- A walking toy's leg, driven by a crank and steered by a fixed pin; 200,000 a year.
- Datum: crank pin axis and the leg's back plane; outward is positive.
- Crank: 8 mm radius, 4.6 mm pin, with a 6 mm head whose underside is at +7.1 mm. The crank disc is 0.4 mm behind the back plane.
- Guide pin: 20 mm above the axle, so 12 to 28 mm from the crank pin. Its 3.8 mm neck runs between a 5.8 mm collar at −0.2 mm and a 4.9 mm head from +5.4 to +7.0 mm.
- The leg must go on and off over that fixed head.
- Between steps the toy rests on wheels of 15.2 mm radius on the axles. The foot must lift it at least 9 mm, and clear the floor by 5 mm on the return.
- A jammed foot takes 6 N. Smooth, dry floors.

Foot length comes from the lift. At 17.3 mm below the crank pin, the foot raises the toy 8 + 17.3 − 15.2 = 10.1 mm, and on the return clears the floor by 15.2 − 9.3 = 5.9 mm.

The leg is a 9.4 × 7 mm ABS bar, moulded face down in the cavity with its hollows in the core. A jammed foot gives 6 × 17.3 = 104 N mm at the crank hole, under 2 MPa.

The guide slot's upper end is 30.6 mm from the crank pin. The guide's neck reaches 29.9 mm, so it never hits the end. At the bottom a 5 mm keyhole lets the guide's head through. Its centre is 5.2 mm below the end of the working travel, so the leg cannot slip off while walking.

A recess 1.8 mm deep along the slot leaves 5.2 mm rails with 0.4 mm play, and takes the head flush. The crank hole is at least 4.8 mm. A slotted side branch reaches 34.8 mm rearward.

The model, in build123d:

```python
"""Rear left leg."""

import math
from build123d import *

WALL = 1.2
DRAFT = 0.6
EDGE = 0.6  # radius of edges that are handled
THICK = 7  # frames, brackets, arches and legs
BORE = 4
SINK = 5.3
SNUG = 0.1  # play of a snapped pin
PLAY = 0.2  # play of a running pin
BARB = 4.6
LEG_W, LEG_FOOT, LEG_TOP, LEG_CORNER = 9.4, 17.3, 45.5, 1.2
LEG_HOLES = (-13, 0, 41)
LEG_SLOT = (4.8, 30.6)
LEG_SINKS = (1.8, 2.8)  # depth from the face and from the back
LEG_KEYHOLE = LEG_SLOT[0] + BORE / 2  # takes the guide pin's head, 5 below the end of its travel
LEG_POCKETS = [(-6.5, 5.2), (35, 4.2)]  # middle and length
BRANCH_L, BRANCH_W, BRANCH_SLOT, BRANCH_SLOT_W = 34.8, 8.6, (8, 32.4), 5.3
BRANCH_RELIEF = 2.4  # the rails beside its slot are so much thinner
GUIDE_HEAD = 4.9
UP = (Align.CENTER, Align.CENTER, Align.MIN)
CUT = Mode.SUBTRACT
SLOPE = math.tan(math.radians(DRAFT))


def bearing(a, b):
    return math.degrees(math.atan2(b[1] - a[1], b[0] - a[0]))


def drafted(sketch, start, end, mode=Mode.ADD, angle=DRAFT):
    """Extrudes a sketch from the height start to the height end, narrowing by the draft."""
    way = math.copysign(1, end - start)
    for face in sketch.faces():
        prism = Solid.extrude(face.moved(Pos(0, 0, start)), (0, 0, end - start))
        walls = [wall for wall in prism.faces() if abs(wall.normal_at().Z) < 0.5]
        add(prism.draft(walls, Plane((0, 0, start), z_dir=(0, 0, way)), angle), mode=mode)


def post(places, d, start, end, mode=Mode.ADD, angle=DRAFT):
    """Round bosses, or pockets, with draft."""
    with Locations(*[Pos(x, y, start) * Rot(0 if end > start else 180, 0, 0) for x, y in places]):
        Cone(d / 2, d / 2 - abs(end - start) * math.tan(math.radians(angle)), abs(end - start), align=UP, mode=mode)


def bore(places, d, start, end, mode=CUT):
    with Locations(*[(x, y, min(start, end)) for x, y in places]):
        Cylinder(d / 2, abs(end - start), align=UP, mode=mode)


def cored(places, d, mouth, end):
    """Holes that measure d at the height end and widen by the draft toward their mouth."""
    post(places, d + 2 * abs(end - mouth) * SLOPE, mouth, end, CUT)


def rim_at(builder, z):
    """The outer edges of the flat faces at the height z."""
    return [e for f in builder.faces().filter_by(Plane.XY) if abs(f.center().Z - z) < 1e-4 for e in f.outer_wire().edges()]


def outline(points, corner=0):
    with BuildSketch(mode=Mode.PRIVATE) as shape:
        Polygon(*points, align=None)
        if corner:
            fillet(shape.vertices(), corner)
    return shape.sketch


def panel(x0, x1, y0, y1, corner=0):
    return outline([(x0, y0), (x1, y0), (x1, y1), (x0, y1)], corner)


def slot(a, b, width):
    """A slot between the centres a and b."""
    with BuildSketch(mode=Mode.PRIVATE) as shape:
        with Locations(((a[0] + b[0]) / 2, (a[1] + b[1]) / 2)):
            SlotCenterToCenter(math.dist(a, b), width, rotation=bearing(a, b))
    return shape.sketch


def straight(sketch, start, end, mode=Mode.ADD):
    extrude(sketch.moved(Pos(0, 0, start)), abs(end - start), dir=(0, 0, math.copysign(1, end - start)), mode=mode)


def branch_relief():
    return panel(BRANCH_SLOT[0] + BRANCH_SLOT_W / 2 - 1, BRANCH_SLOT[1] - BRANCH_SLOT_W / 2 - 1, -BRANCH_W, BRANCH_W)


side, branch = LEG_W / 2, BRANCH_W / 2
edge = [(-side, -LEG_FOOT), (side, -LEG_FOOT), (side, -branch), (BRANCH_L, -branch), (BRANCH_L, branch), (side, branch), (side, LEG_TOP), (-side, LEG_TOP)]
holes = [(0, y) for y in LEG_HOLES]
ends = [(0, LEG_KEYHOLE), (0, LEG_SLOT[1] - BORE / 2)]
with BuildPart(mode=Mode.PRIVATE) as bar:
    drafted(outline(edge, LEG_CORNER), 0, THICK)
    fillet(rim_at(bar, THICK), EDGE)
    drafted(slot(*ends, BORE + 2 * THICK * SLOPE), THICK, 0, CUT)
    drafted(slot(*ends, SINK), THICK, THICK - LEG_SINKS[0], CUT)
    cored(ends[:1], GUIDE_HEAD + SNUG, THICK, 0)
    drafted(slot((BRANCH_SLOT[0] + BRANCH_SLOT_W / 2, 0), (BRANCH_SLOT[1] - BRANCH_SLOT_W / 2, 0), BRANCH_SLOT_W + 0.15), 0, THICK, CUT)
    for y, length in LEG_POCKETS:
        drafted(panel(WALL - side + SNUG, side - WALL - SNUG, y - length / 2, y + length / 2, EDGE), 0, THICK - WALL, CUT)
    drafted(panel(SINK / 2 + WALL, BRANCH_SLOT[0] - WALL, WALL + SNUG - branch, branch - WALL - SNUG, EDGE), 0, THICK - WALL, CUT)
    bore(holes, BORE, 0, THICK)
    post(holes, SINK, THICK, THICK - LEG_SINKS[0], CUT)
    post(holes[::2], SINK, 0, LEG_SINKS[1], CUT)
    cored([(0, 0)], BARB + PLAY, THICK, 0)
    straight(branch_relief(), 0, BRANCH_RELIEF, CUT)

result = bar.part
```
